- A spring balancer swings between two cheeks on a pair of pivots. This part holds one pivot bearing on the side of the balancer's shell.
- All distances are from the shell's long axis, along the pivot axis.
- Shell: weldable steel tube, Ø368 outside. It has a flat-bottomed Ø96 seat with its floor at 174.
- Bearing: spherical plain bearing, outer ring Ø62 × 22, inner ring 28 wide, sphere Ø53, centred at 189.
- Pin: Ø40, enters from outside and ends at 175.
- Cheek: inner face at 205. It must not be touched.
- Load: 22 kN across the pin, from half of the 40 kN spring pull and half of the balancer's weight. Swing is about 20°.
- 600 a year, two to a balancer.

Since the seat is in a weldable tube, the boss is S355 as well. It is turned from hollow bar and welded in. Its outside is 95.8 mm, 0.2 mm under the seat, so it drops in square before welding. It is 26 mm long and ends at 200, leaving 5 mm to the cheek.

The bearing's outer ring presses into a 61.98 mm bore, 22 mm deep, against a 4 mm lip. The lip's bore is 54 mm, so the 53 mm sphere and the pin's end stay free. Welding would pull a finished seat out of round and out of line, so that seat is bored afterwards.

The ring round the bearing is 16.9 mm thick. Pressure on the seat is 22,000 / (62 × 22) = 16 MPa, which is low for S355.

The part in CadQuery (millimetres):

```python
"""Trunnion boss. z = 0 is its foot, on the seat's floor 174 from the shell's axis; z runs outward to the cheek."""

import cadquery as cq

TIGHT = 0.02  # the bearing's seat is bored so much under its outer ring, on the diameter
BOSS_D, BOSS_Y = 96, (174, 200)  # diameter of the shell's seat; the boss's foot and outer end, from the shell's axis
BOSS_LONG = BOSS_Y[1] - BOSS_Y[0]
PIVOT_D, PIVOT_RACE = 62, 22
BORE_D = 54

piece = (
    cq.Workplane("XY")
    .circle((BOSS_D - 0.2) / 2)
    .extrude(BOSS_LONG)
    .faces(">Z")
    .workplane()
    .cboreHole(BORE_D, PIVOT_D - TIGHT, PIVOT_RACE)
)

# every corner but the inner one at the foot of the bearing's seat
result = (
    piece.edges("%CIRCLE")
    .filter(lambda e: e.radius() < BORE_D / 2 + 0.1 or abs(e.Center().z - (BOSS_LONG - PIVOT_RACE)) > 0.1)
    .chamfer(1)
)
```
